If a robot's controller fails, a lug on the turning part hits a loose steel pin in the base, and the pin leans over. Design the block that catches it; one stands on each side of the pin.

Datum: the pin's foot. The pin is Ø16 and pivots there, and the lug strikes it 76 mm up. The blocks sit in a slot from 45 to 70 mm up, 20 mm wide and 61.4 mm long, with the pin in the middle and 6.5 mm radii in the corners. The hit is estimated at 10 kN on the pin, which may move 10 mm where it is struck. In normal use the pin must stand upright without rattling. Some coolant and grease gets in. 1,600 blocks a year.

By leverage, the block takes 10 × 76 / 57.5 = 13 kN and gives 7.6 mm at its mid-height. That calls for a tough, hard elastomer, so I choose polyurethane of about 95 Shore A, which also stands grease. It must be the polyether type, because water-based coolant breaks down the polyester type.

Between the pin and the slot's end there are 22.7 mm. I make the block 23 mm long, so each one is nipped by 0.3 mm and the pair holds the pin upright. At full hit it shortens by a third. The pin is narrower than the block, so the pressure under it is about 13,000 / (16 × 25) = 33 MPa; that needs a test.

The section is 20 × 23 mm with 6.5 mm corners to match the slot, and the height is 25. All four corners are alike, so it can't go in the wrong way up.

A year's need is only 40 m of bar, so I saw the blocks from profile bar and buy no mould. The bar is extruded to order through a simple die, and can vary by some 0.5 mm either way. A thin one would lose the nip, so I order the 23 mm side to −0.2/+0.8 mm, which leaves a nip of 0.1 to 1.1 mm. A wide one would jam in the 20 mm slot, so I order the 20 mm side to −1/0 mm.

CAD program (OpenSCAD, mm):

```openscad
// Stop buffer. The origin is the centre of its underside, 45 mm above the pin's foot and 19.2 mm from the pin's axis; y runs along the slot.

$fn = 96;

buffer_wide = 20;
buffer_long = 23;
buffer_high = 25;
buffer_corner = 6.5;

linear_extrude(buffer_high)
    offset(r = buffer_corner)
        square([buffer_wide - 2 * buffer_corner, buffer_long - 2 * buffer_corner], center = true);
```
